The underside of a benchtop shaker, 13 mm above the bench, has a 590 × 64 mm opening with 10 mm corners, through which a technician reaches the control panel's screws and plugs and the drive belt. A removable closure is needed for it, 800 a year, held by six M4 threads at 0 and ±280 mm along and ±40 mm across from the opening's centre, with the cabinet's feet starting 314 mm either side of that centre. It bears only its own weight, but must let in cooling air for a 40 W motor and let out the sound of a buzzer in the right half, while keeping fingers from the belt.

Only 13 mm is free under the cabinet, so the closure is a flat plate with no bends: 1.2 mm DC01 steel, laser-cut and powder-coated. With button-head screws 2.2 mm high, 13 − 1.2 − 2.2 = 9.6 mm is left above the bench.

It measures 606 × 96 mm. That laps the opening by 8 mm at the ends and 16 mm along the long edges, where the screws are. The ends stay 11 mm clear of the feet.

The plate weighs about 0.5 kg, so each of the six screws carries less than 1 N. Their 4.5 mm holes leave 0.25 mm of play round an M4 screw.

Twenty slots of 36 × 4 mm in the right half pass the air and the buzzer's sound. A finger cannot enter 4 mm, so the belt stays guarded. The 8 mm webs between slots keep the plate stiff.

CAD program (CadQuery, mm):

```python
"""Hatch. Under the front of the base: the way to the lower panel's screws and plugs, and to the belt."""

import cadquery as cq

T = 1.2
HATCH = (590, 64)
HATCH_LAP = 16
HATCH_VENT_X = 165
VENTS = 20
VENT_SLOT = (36, 4)
VENT_PITCH = 12
CORNER_R = 4  # of the plate
HATCH_HOLES = [(x, y * (HATCH[1] + HATCH_LAP) / 2) for x in (-280, 0, 280) for y in (-1, 1)]

hatch = (
    cq.Workplane("XY")
    .box(HATCH[0] + HATCH_LAP, HATCH[1] + 2 * HATCH_LAP, T, centered=(True, True, False))
    .edges("|Z")
    .fillet(CORNER_R)
    # air in for the motor, and the buzzer's sound out
    .faces(">Z")
    .workplane(origin=(HATCH_VENT_X, 0, 0))
    .rarray(VENT_PITCH, 1, VENTS, 1)
    .slot2D(*VENT_SLOT, angle=90)
    .cutThruAll()
    .faces(">Z")
    .workplane(origin=(0, 0, 0))
    .pushPoints(HATCH_HOLES)
    .hole(4.5)
)

result = hatch
```
